Mount an Uno R3 board on the forearm shell of a motor-driven prosthetic hand, with its servo supply hidden beneath.

From the wrist axis (x to the elbow, z up, groove on y = 0): the shell's deck is at z = 18 mm. Its dovetail groove has its floor at z = 15, 21.2 mm wide, narrowing to 18 mm at the top, and is open at the shell's rear edge, x = 77.5.

The board covers x = 63.7 to 132.3, y = ±26.65, sockets to the rear. It has 3.2 mm holes at (118.3, 24.15) and (66.3, −8.95), is 1.6 mm thick, and has solder tails 1.8 mm long.

Supply parts: a module 22 x 17 x 4 mm, two fuses 12.2 x 7.4 x 3 mm, which get hot when tripped, and a diode 3.6 mm round and 7.6 mm long, with wires to the board.

Plugs go in with up to 35 N toward the wrist. Ten a year, used indoors.

The piece joins a groove, a board and a small power supply. It is unblended polycarbonate, for the fuses' sake, printed standing on its rear end, so that the dovetail grows upright and keeps its fit of 0.1 mm a side. That takes dry filament, an enclosed printer with its bed near 110 °C, and a brim against warping. Polycarbonate shrinks by about 0.6%, or 0.13 mm over the dovetail's 21 mm, so the print is scaled up by as much.

The body is 63.5 mm long, 32.4 mm wide and 4.2 mm thick above the deck. A 7 mm arm reaches out to the board's far hole. Two pegs of 2.8 mm enter the holes, and glue holds the board down. Grooves 2.2 mm deep clear the solder tails, so it lies flat.

Behind the shell a keel fills the height down to z = 15. It stiffens the overhang, and its shoulder meets the shell's rear edge, so that a plug's 35 N doesn't rest on glue.

The supply lies in a tray 6 mm deep inside the keel: module and tails need 5.8 mm. The fuses lie on ribs 0.8 mm high, clear of the floor. But a tripped fuse stays above 100 °C until the power is unplugged, and PLA softens near 60 °C: in PLA, the fuse could sink into the ribs and soften the 1.4 mm floor. Polycarbonate softens near 145 °C, and bears it; many blends sold under its name soften sooner. The tray's front wall leans, so that it prints without support.

The part in CadQuery (millimetres):

```python
"""Board sled. Origin on the wrist axis, x to the elbow, z up. It slides into the dovetail groove of the forearm shell, here called the gauntlet, and the controller is glued on it, over two pegs.
Printed in unblended polycarbonate: a tripped fuse would soften PLA."""

import cadquery as cq

FIT = 0.2  # a side round the pegs, and over the deck; the dovetail has half of it
TOUCH = 0.05  # left at a stop
LEAD_IN = 0.3
CUFF_REAR = 77.5
DECK_TOP = 18
DOVETAIL_HALF = 9
DOVETAIL_DEEP = 3
DOVETAIL_UNDER = 1.6
BLOCK = (28, 32.4, 8)  # only the second is used here: the sled's width
UNO = (68.6, 53.3, 1.6)
UNO_HOLES, UNO_HOLE_D = [(14, 2.5), (15.2, 50.8), (66, 7.6), (66, 35.6)], 3.2
UNO_X = 132.3
HEADER_PITCH = 2.54
POWER_AT, ANALOG_AT, LOW_DIGITAL_AT, HIGH_DIGITAL_AT = (27.94, 2.54), (50.8, 2.54), (45.72, 50.8), (18.8, 50.8)
PROCESSOR_AT, PROGRAMMING_AT, TAIL_LONG = (46.4, 16.4), (64.9, 27.9), 1.8
TAIL_ROWS = [(*POWER_AT, 8), (*ANALOG_AT, 6), (*LOW_DIGITAL_AT, 8), (*HIGH_DIGITAL_AT, 10), *[(PROCESSOR_AT[0] - 6.5 * HEADER_PITCH, PROCESSOR_AT[1] + k * HEADER_PITCH, 14) for k in (-1.5, 1.5)],
             *[(PROGRAMMING_AT[0] - HEADER_PITCH / 2, PROGRAMMING_AT[1] + k * HEADER_PITCH, 2) for k in (-1, 0, 1)]]  # soldered ends under the board: the first, and how many
JACK_LUGS = [(11.9, 7.6, 0), (5.9, 7.6, 0), (8.9, 2.9, 90)]
SLED_FROM, SLED_TO, SLED_TOP = 58, 121.5, 22.4
SLED_ARM_W, PEG_HOLES = 7, (UNO_HOLES[0], UNO_HOLES[3])  # under the board
TRAY_FROM, TRAY_WALL, TRAY_FLOOR, TRAY_NOTCH = 82.5, 1.6, 16.4, (108.5, 10)  # the wires' notch: x and length
FUSE, FUSE_PITCH, FUSE_RIB = (12.2, 7.4, 3), 5.1, (7, 1, 0.8)  # a fuse is hot once it has tripped, and lies on two ribs, clear of the floor; it resets itself
DIODE, DIODE_SEAT = (3.6, 7.6), 0.4
DIODE_AT = (112, 7.8, TRAY_FLOOR + DIODE[0] / 2 - DIODE_SEAT)
FUSE_AT = {name: cq.Location((x, y, TRAY_FLOOR + FUSE_RIB[2] + FUSE[2] / 2), (0, 0, 1), turn) for name, (x, y, turn) in {"input": (110, -1.6, 90), "output": (87, 8.6, 180)}.items()}


def dovetail(x, less=0.0, wider=0.0):
    """The dovetail's section at x, smaller by less all round, and with each flank moved out by wider."""
    floor = DECK_TOP - DOVETAIL_DEEP + less
    neck = DOVETAIL_HALF - less + wider
    wide = neck + DOVETAIL_UNDER
    side = [(wide, floor), (wide, DECK_TOP - DOVETAIL_DEEP + 0.8 - less / 2), (neck, DECK_TOP - 0.4 - less / 2), (neck, DECK_TOP + FIT)]
    return cq.Wire.makePolygon([cq.Vector(x, y, z) for y, z in side + [(-y, z) for y, z in side[::-1]]], close=True)


def over_the_gauntlet(x, y):
    """Where a point of the controller lies in the gauntlet's frame."""
    return UNO_X - x, UNO[1] / 2 - y


base, floor, shoulder = DECK_TOP + FIT, DECK_TOP - DOVETAIL_DEEP, CUFF_REAR + TOUCH

# an arm out to the hole by the power jack
arm = cq.Workplane("XY", origin=(SLED_TO - SLED_ARM_W, 0, base)).box(SLED_ARM_W, UNO[1] / 2, SLED_TOP - base, centered=False)
sled = (
    cq.Workplane("XY", origin=(SLED_FROM, 0, base))
    .box(SLED_TO - SLED_FROM, BLOCK[1], SLED_TOP - base, centered=(False, True, False))
    .union(arm)
    .edges("|Z and <X").fillet(1.5)
    .faces(">Z").edges().chamfer(0.5)
)

# grooves for the soldered ends and the supply wires, so that the board lies flat
grooves = [
    (*over_the_gauntlet(x + (count - 1) * HEADER_PITCH / 2, y), (count - 1) * HEADER_PITCH + 2.6, 2.6)
    for x, y, count in TAIL_ROWS
]
grooves.append((*over_the_gauntlet(*JACK_LUGS[0][:2]), 2 * SLED_ARM_W, 3.6))
grooves.append((TRAY_NOTCH[0], BLOCK[1] / 2, TRAY_NOTCH[1], 3 * TRAY_WALL))
groove_deep = TAIL_LONG + 2 * FIT
for x, y, length, width in grooves:
    sled = sled.cut(
        cq.Workplane("XY", origin=(x, y, SLED_TOP - groove_deep)).box(length, width, groove_deep, centered=(True, True, False))
    )

pegs = (
    cq.Workplane("XY", origin=(0, 0, SLED_TOP))
    .pushPoints([over_the_gauntlet(*hole) for hole in PEG_HOLES])
    .circle(UNO_HOLE_D / 2 - FIT)
    .extrude(UNO[2])
)
sled = sled.union(pegs).faces(">Z").edges().chamfer(LEAD_IN)

sections = [dovetail(x, FIT / 2, wider) for x, wider in ((SLED_FROM, -LEAD_IN), (SLED_FROM + LEAD_IN, 0), (shoulder, 0))]
sled = sled.union(cq.Workplane(obj=cq.Solid.makeLoft(sections, True)))

# a keel stiffens the overhang, and stops the sled against the gauntlet's rear edge
keel = (
    cq.Workplane("XY", origin=(shoulder, 0, floor))
    .box(SLED_TO - shoulder, BLOCK[1], base - floor, centered=(False, True, False))
    .edges("|X and <Z").chamfer(0.8)
)
sled = sled.union(keel)

# the tray; its front wall leans, to be printed without support
back = SLED_TO - SLED_ARM_W
tray = (
    cq.Workplane("XZ")
    .polyline([(TRAY_FROM, TRAY_FLOOR), (back, TRAY_FLOOR), (back, SLED_TOP), (TRAY_FROM - SLED_TOP + TRAY_FLOOR, SLED_TOP)])
    .close()
    .extrude(BLOCK[1] / 2 - TRAY_WALL, both=True)
)
sled = sled.cut(tray)

# ribs for the fuses, and a seat for the diode
for place in FUSE_AT.values():
    x, y, z = (place * cq.Location((-FUSE[0] / 2, 0, -FUSE[2] / 2))).toTuple()[0]
    ribs = (
        cq.Workplane("XY", origin=(x, y, TRAY_FLOOR))
        .pushPoints([(0, -FUSE_PITCH / 2), (0, FUSE_PITCH / 2)])
        .rect(*FUSE_RIB[:2])
        .extrude(FUSE_RIB[2])
    )
    sled = sled.union(ribs)
seat = cq.Workplane("XZ", origin=DIODE_AT).circle(DIODE[0] / 2 + TOUCH).extrude(DIODE[1] / 2 + FIT, both=True)
sled = sled.cut(seat)

result = sled
```
